Design the core of a small RC servo, clamped between covers at z = 2.1 and 24 mm (the upper one recessed 0.6 deep inside a 0.5 rim, to take a lip) by four 2 mm screws at x ±16.85, y ±7.2 (datum: centre of the underside; it must pass a 39.5 x 20 opening). Below, it holds a 15.5 x 18 motor at x = 10.15, face at z = 20.2, with a 4.4 boss, two 1.5 holes 10 apart across the case and a pinion up to z = 23.45; a 12 x 5 potentiometer at x = -9.7, top at z = 19.9, with a 3 mm shaft and an ear screw at x = -2.9, y = -4.8; a board at z = 4.2 to 5; and a 4.8 x 2.7 cable sleeve. Above, 1.5 m6 pins end at z = 34.4: 16 long at x = 1.15, 10 long over the motor. A 15.7 wheel runs at z = 21.3 on the first; a cup, 7.2 inside, stands at z = 26.9 round the second. The output gear's 4.9 bore, z = 24.75 to 27.5, loads its bearing with 130 N. 200,000 yearly.

Motor and gears load from opposite sides, so a deck at z = 19.9 to 21.1 divides the part. I mould it in PA6-GF30, cored from both ends.

A 4.8 mm journal carries the output gear, with the potentiometer's shaft inside it. Ribs 3 mm high tie it to the walls. Above them 130 N bends it by at most 130 x 3.3 = 430 N mm; its section modulus is 8.8 mm³, so the stress is about 49 MPa.

A 6.6 mm tower covers the motor pinion and holds the far pin in its top. Its side is hollowed so that the 15.7 mm wheel drops past. Pin seats are 1.49 mm for a press fit.

Two 1.44 mm pegs enter the motor's face and take its torque. The ends of the pocket wall and of two ribs form the board's ledges. The long screw holes taper from both ends to a 2.2 mm waist, and the sleeve's notch is 0.3 mm undersize to squeeze it.

The model, in build123d:

```python
"""Middle case."""

import math
from collections import namedtuple
from build123d import *

UP = (Align.CENTER, Align.CENTER, Align.MIN)
DOWN = (Align.CENTER, Align.CENTER, Align.MAX)
DRAFT = 0.6  # degrees
LEAD_IN, SMALL_LEAD_IN = 0.3, 0.15  # the small one where the wall has no room for more
ROOT_R = 0.4  # inside corners of the mouldings
OUTPUT_X = -9.7
MIDDLE_X = OUTPUT_X + 10.85  # pin of gears 1 and 3
FAR_X = MIDDLE_X + 9  # pin of gear 2, over the motor
CASE_L = 38.1
CASE_W = 18.8
CASE_R = 1.5
WALL = 1.05
LOWER_SEAM_Z, UPPER_SEAM_Z = 2.1, 24
LIP_H = 0.6
LIP_INSET = 0.55
LIP_LEAD_IN = 0.2
SCREW_X, SCREW_Y = 16.85, 7.2
SCREW_HOLE_D, SCREW_PILOT_D, SCREW_BOSS_R, COLUMN_R = 2.2, 1.6, 1.9, 2
SCREW_WAIST_Z = 16  # the long holes are cored from both ends and meet here
CORNERS = [(sx * SCREW_X, sy * SCREW_Y) for sx in (-1, 1) for sy in (-1, 1)]
PIN_BOSS_D = 3.6
DECK_UNDER_Z, DECK_Z, MOTOR_Z = 19.9, 21.1, 20.2  # the motor's face is let into the deck
RIM_WALL = 0.85  # at the lower seam, where the draft has thinned it
ROOM_END_X = 4.6
POCKET_PLAY, POCKET_WALL = 0.04, 1.25
PEG_D, PEG_H = 1.44, 1  # two pegs enter the motor's face: they clock it and take its torque
JOURNAL_D, JOURNAL_TOP_Z = 4.8, 27.4  # the output gear's lower bearing
DECK_RIB_T, DECK_RIB_H = 0.8, 3
TOWER_D, TOWER_TOP_Z, TOWER_GAP = 6.6, 26.9, 0.13  # hoods the pinion and carries the far pin; hollowed so that gear 1 drops past it
TOWER_SLIT = 0.8  # opens the far pin's seat toward gear 1; the teeth press the pin into the closed side
PINION_ROOM_Z, PIN_FLOOR_T = 23.7, 0.8
CRADLE_H, CRADLE_WALL = 1.5, 0.9  # centres the potentiometer
LEDGE_X, LEDGE_W, LEDGE_Y = -13.2, 1.2, 7.3
Gear = namedtuple("Gear", "teeth above under")
Stage = namedtuple("Stage", "module pressure_angle thickness backlash pinion wheel")
STAGE_1 = Stage(0.25, 20, 1.95, 0.05, Gear(10, 1.48, 0.37), Gear(62, 0.44, 1.3))  # motor to gear 1
MIDDLE_PIN_L = 16
FAR_PIN_L = 10
PIN_TOP_Z = 34.4
LOWER_SEAT_D = 1.49
GEAR_1_Z = 21.3
OUTPUT_ROOM_R = 8.4
MOTOR_D = 15.5
MOTOR_BOSS_D = 4.4
MOTOR_HOLE_PITCH = 10
POT_D = 12
POT_H = 5
POT_SHAFT_D = 3
POT_EAR_R, POT_EAR_ANGLE, POT_EAR_D, POT_EAR_T = 8.3, -35, 4, 0.5
POT_EAR = (POT_EAR_R * math.cos(math.radians(POT_EAR_ANGLE)), POT_EAR_R * math.sin(math.radians(POT_EAR_ANGLE)))
POT_SCREW = (2, 5, 3.4, 1.2)
BOARD_Z = 4.2
BOARD_T = 0.8
SLEEVE_W = 4.8
SLEEVE_H = 2.7
SLEEVE_SQUEEZE = 0.3
LIP_Z = UPPER_SEAM_Z + LIP_H
FOOT_INSET = (UPPER_SEAM_Z - LOWER_SEAM_Z) * math.tan(math.radians(DRAFT))  # what the draft takes off at the lower seam
ROOM_X, ROOM_Y = CASE_L / 2 - FOOT_INSET - RIM_WALL, CASE_W / 2 - FOOT_INSET - RIM_WALL
POCKET_MOUTH_R = (MOTOR_D + POCKET_PLAY) / 2 + (MOTOR_Z - LOWER_SEAM_Z) * math.tan(math.radians(DRAFT))
BOARD_TOP_Z = BOARD_Z + BOARD_T
LEAD_Z = LOWER_SEAM_Z + (SLEEVE_H - SLEEVE_SQUEEZE) / 2
POT_Z = DECK_UNDER_Z - POT_H


def level(z):
    return Plane.XY.offset(z)


def outline(inset=0.0):
    """The case in plan."""
    with BuildSketch() as plan:
        RectangleRounded(CASE_L - 2 * inset, CASE_W - 2 * inset, max(CASE_R - inset, 0.4))
    return plan.sketch


def corner_blocks(x, y, radius):
    """Four blocks that fill the corners beyond x and y."""
    with BuildSketch() as blocks:
        with GridLocations(2 * x + CASE_W / 2, 2 * y + CASE_W / 2, 2, 2):
            RectangleRounded(CASE_W / 2, CASE_W / 2, radius)
    return blocks.sketch


def screw_columns(radius=SCREW_BOSS_R):
    return corner_blocks(SCREW_X - radius, SCREW_Y - radius, radius)


def gear_room(wall):
    """The room round the gears in plan, between the four screw bosses."""
    with BuildSketch() as room:
        add(outline(wall))
        add(screw_columns(), mode=Mode.SUBTRACT)
    return room.sketch


def boss_reliefs():
    """What the output gear needs of the two screw bosses beside it."""
    with BuildSketch() as reliefs:
        with Locations((OUTPUT_X, 0)):
            Circle(OUTPUT_ROOM_R)
        add(screw_columns(SCREW_BOSS_R + ROOT_R), mode=Mode.INTERSECT)
    return reliefs.sketch


def lead_in(diameter, way, size=LEAD_IN):
    """Chamfers the mouth of a hole at each current location; way is 1 if the hole goes up from there, -1 if down."""
    Cone(diameter / 2 + size, diameter / 2, size, rotation=(0 if way > 0 else 180, 0, 0), align=UP, mode=Mode.SUBTRACT)


def tip_radius(stage, gear):
    return stage.module * (gear.teeth / 2 + gear.above)


def lower_room():
    """The room for the board and the potentiometer in plan, at the lower seam."""
    with BuildSketch() as room:
        with Locations((-ROOM_X, 0)):
            Rectangle(ROOM_X + ROOM_END_X, 2 * ROOM_Y, align=(Align.MIN, Align.CENTER))
        add(screw_columns(COLUMN_R), mode=Mode.SUBTRACT)
    return room.sketch


def pinion_room():
    """The opening through the deck and up into the tower: it centres the motor's boss, and breaks out of the tower's side where gear 1 meets the pinion."""
    with BuildPart() as room:
        with BuildSketch(level(MOTOR_Z)):
            with Locations((FAR_X, 0)):
                Circle((MOTOR_BOSS_D + POCKET_PLAY) / 2)
        extrude(amount=PINION_ROOM_Z - MOTOR_Z, taper=DRAFT)
    return room.part


def screw_holes(to_z):
    """The four long holes, widening from their waist to that height."""
    with BuildPart() as holes:
        with BuildSketch(level(SCREW_WAIST_Z)):
            with Locations(*CORNERS):
                Circle(SCREW_HOLE_D / 2)
        extrude(amount=to_z - SCREW_WAIST_Z, taper=-DRAFT)
    return holes.part


with BuildPart() as tower:
    with BuildSketch(level(DECK_Z)):
        with Locations((FAR_X, 0)):
            Circle(TOWER_D / 2)
    extrude(amount=TOWER_TOP_Z - DECK_Z, taper=DRAFT)
    with BuildSketch(level(DECK_Z)):
        with Locations((MIDDLE_X, 0)):
            Circle(tip_radius(STAGE_1, STAGE_1.wheel) + TOWER_GAP)
    extrude(amount=TOWER_TOP_Z - DECK_Z, taper=-DRAFT, mode=Mode.SUBTRACT)
    with Locations((FAR_X, 0, PIN_TOP_Z - FAR_PIN_L)):
        Box(TOWER_D, TOWER_SLIT, FAR_PIN_L, align=(Align.MAX, Align.CENTER, Align.MIN), mode=Mode.SUBTRACT)
with BuildPart() as pegs:
    with Locations(*[(FAR_X, side * MOTOR_HOLE_PITCH / 2, MOTOR_Z) for side in (-1, 1)]):
        Cylinder(PEG_D / 2, PEG_H, align=DOWN)
    chamfer(pegs.edges().group_by(Axis.Z)[0], LEAD_IN)
with BuildPart() as room:
    with BuildSketch(level(LOWER_SEAM_Z)):
        add(lower_room())
    extrude(amount=DECK_UNDER_Z - LOWER_SEAM_Z, taper=DRAFT)
    fillet(room.edges().group_by(Axis.Z)[-1], ROOT_R)
    with BuildSketch(level(DECK_UNDER_Z)):  # wall of the motor's pocket and two ribs: their ends are the board's ledges
        with Locations((FAR_X, 0)):
            Circle(MOTOR_D / 2 + POCKET_WALL)
        with Locations(*[(LEDGE_X, side * (LEDGE_Y + 1)) for side in (-1, 1)]):
            Rectangle(LEDGE_W + 0.2, 2.3)
    extrude(amount=BOARD_TOP_Z - DECK_UNDER_Z, taper=DRAFT, mode=Mode.SUBTRACT)
    with BuildSketch(level(DECK_UNDER_Z)):  # cradle of the potentiometer
        with Locations((OUTPUT_X, 0)):
            Circle(POT_D / 2 + CRADLE_WALL)
            Circle(POT_D / 2 + 0.05, mode=Mode.SUBTRACT)
    extrude(amount=-CRADLE_H, mode=Mode.SUBTRACT)
    with Locations((MIDDLE_X, 0, PIN_TOP_Z - MIDDLE_PIN_L - PIN_FLOOR_T)):  # boss under the middle pin
        Cylinder(PIN_BOSS_D / 2, MIDDLE_PIN_L, align=UP, mode=Mode.SUBTRACT)
    with BuildSketch(level(DECK_UNDER_Z)):  # boss for the potentiometer's screw
        with Locations((OUTPUT_X + POT_EAR[0], POT_EAR[1])):
            Circle(POT_EAR_D / 2 + 0.1)
    extrude(amount=POT_EAR_T - POT_H, taper=DRAFT, mode=Mode.SUBTRACT)
with BuildPart() as well:  # above the deck
    with BuildSketch(level(DECK_Z)):
        add(gear_room(WALL))
    extrude(amount=LIP_Z - DECK_Z)
    draft(well.faces().filter_by(Axis.Z, reverse=True), level(UPPER_SEAM_Z), -DRAFT)
    fillet(well.edges().group_by(Axis.Z)[0], ROOT_R)
    extrude(Pos(Z=UPPER_SEAM_Z) * boss_reliefs(), LIP_H)
with BuildPart() as case:
    with BuildSketch(level(UPPER_SEAM_Z)):
        add(outline())
    extrude(amount=LOWER_SEAM_Z - UPPER_SEAM_Z, taper=DRAFT)
    with BuildSketch(level(UPPER_SEAM_Z)):  # lip
        add(outline(LIP_INSET))
    extrude(amount=LIP_H)
    chamfer(case.edges().group_by(Axis.Z)[-1], LIP_LEAD_IN)
    add(well.part, mode=Mode.SUBTRACT)
    add(room.part, mode=Mode.SUBTRACT)
    with Locations((FAR_X, 0, LOWER_SEAM_Z)):  # motor's pocket
        Cone(POCKET_MOUTH_R, (MOTOR_D + POCKET_PLAY) / 2, MOTOR_Z - LOWER_SEAM_Z, align=UP, mode=Mode.SUBTRACT)
    add(pegs.part)
    with BuildSketch(level(DECK_Z)):  # ribs from the journal to the walls
        with Locations((OUTPUT_X, 0)):
            Rectangle(DECK_RIB_T, CASE_W - WALL)
            Rectangle(CASE_L / 2 + OUTPUT_X - WALL / 2, DECK_RIB_T, align=(Align.MAX, Align.CENTER))
    extrude(amount=DECK_RIB_H)
    with Locations((OUTPUT_X, 0, DECK_Z)):  # journal
        Cylinder(JOURNAL_D / 2, JOURNAL_TOP_Z - DECK_Z, align=UP)
    chamfer(case.edges().group_by(Axis.Z)[-1], LIP_LEAD_IN)
    with Locations((MIDDLE_X, 0, DECK_Z)):  # thrust pad of gear 1
        Cylinder(PIN_BOSS_D / 2, GEAR_1_Z - DECK_Z, align=UP)
    add(tower.part)
    add(pinion_room(), mode=Mode.SUBTRACT)
    with Locations((FAR_X, 0, MOTOR_Z)):
        lead_in(MOTOR_BOSS_D + POCKET_PLAY, 1, SMALL_LEAD_IN)
    with Locations((OUTPUT_X, 0, DECK_UNDER_Z)):  # way for the potentiometer's shaft
        Cylinder(POT_SHAFT_D / 2 + 0.08, JOURNAL_TOP_Z - DECK_UNDER_Z, align=UP, mode=Mode.SUBTRACT)
        lead_in(POT_SHAFT_D + 0.16, 1)
    for x, z, length, size in ((MIDDLE_X, GEAR_1_Z, MIDDLE_PIN_L, LEAD_IN), (FAR_X, TOWER_TOP_Z, FAR_PIN_L, SMALL_LEAD_IN)):  # pin seats
        with Locations((x, 0, z)):
            Cylinder(LOWER_SEAT_D / 2, z - PIN_TOP_Z + length, align=DOWN, mode=Mode.SUBTRACT)
            lead_in(LOWER_SEAT_D, -1, size)
    with Locations((OUTPUT_X + POT_EAR[0], POT_EAR[1], POT_Z + POT_EAR_T)):  # pilot hole of the potentiometer's screw
        Cylinder(SCREW_PILOT_D / 2, POT_SCREW[1] - POT_EAR_T + 0.6, align=UP, mode=Mode.SUBTRACT)
        lead_in(SCREW_PILOT_D, 1)
    for z in (LOWER_SEAM_Z, LIP_Z):
        add(screw_holes(z), mode=Mode.SUBTRACT)
    with Locations((-CASE_L / 2, 0, LEAD_Z)):  # notch for the cable sleeve
        Box(4 * WALL, SLEEVE_W - SLEEVE_SQUEEZE, SLEEVE_H - SLEEVE_SQUEEZE, mode=Mode.SUBTRACT)

result = case.part
```
